A handling robot stands on a steel column at the side of a lathe. The column needs a top to which the robot's foot is screwed.

- The foot is 300 mm square, with four M16 screws on a 260 mm square about the centre. They come from above and reach 26 mm below the foot.
- A connector box 200 mm wide belongs to the foot and reaches 200 mm back from the centre. It should be backed from below.
- The user welds the column to the underside.
- An emergency stop tilts the foot with 1,300 N m and twists it with 900 N m.
- At most 450 mm square. Mass isn't critical, but people handle the plate by hand or sling and will touch its edges.
- 1,500 a year, for indoor use.

It has to be welded, tapped and stiff, so it is a plain plate of S235. Plasma cuts the outline at this thickness. The four holes are drilled 14 mm and tapped afterwards, because plasma would leave so narrow a hole tapered and hard.

The plate is 400 mm square. Half of that is 200 mm, exactly as far as the connector box reaches, so the whole foot is backed.

At 31.75 mm it takes the full 26 mm of each M16 screw, 1.6 times its diameter, with some thread to spare. Tilted towards a corner, the foot loads one screw with 1,300 / 0.368 = 3.5 kN, which is little for M16. The threads go right through, so that chips and water don't collect in them.

Both faces' edges are chamfered 0.4 mm and the corners rounded to 4 mm for the hands that lift it. It weighs 0.4 × 0.4 × 0.03175 × 7,850 = 40 kg.

The part in CadQuery (millimetres):

```python
"""Base plate."""

import cadquery as cq

EDGE_BREAK = 0.4  # chamfer round both faces

BASE_PLATE, BASE_PLATE_THICK = 400, 31.75  # the top of the pedestal, without its column
FOOT_BOLTS = 260
BASE_PLATE_TAPS = 16

top = (
    cq.Workplane("XY")
    .box(BASE_PLATE, BASE_PLATE, BASE_PLATE_THICK, centered=(True, True, False))
    .edges("|Z")
    .fillet(4)
    .faces("<Z or >Z")
    .edges()
    .chamfer(EDGE_BREAK)
    .faces(">Z")
    .workplane(origin=(0, 0, BASE_PLATE_THICK))
    .rarray(FOOT_BOLTS, FOOT_BOLTS, 2, 2)
    .hole(BASE_PLATE_TAPS)
)

result = top
```
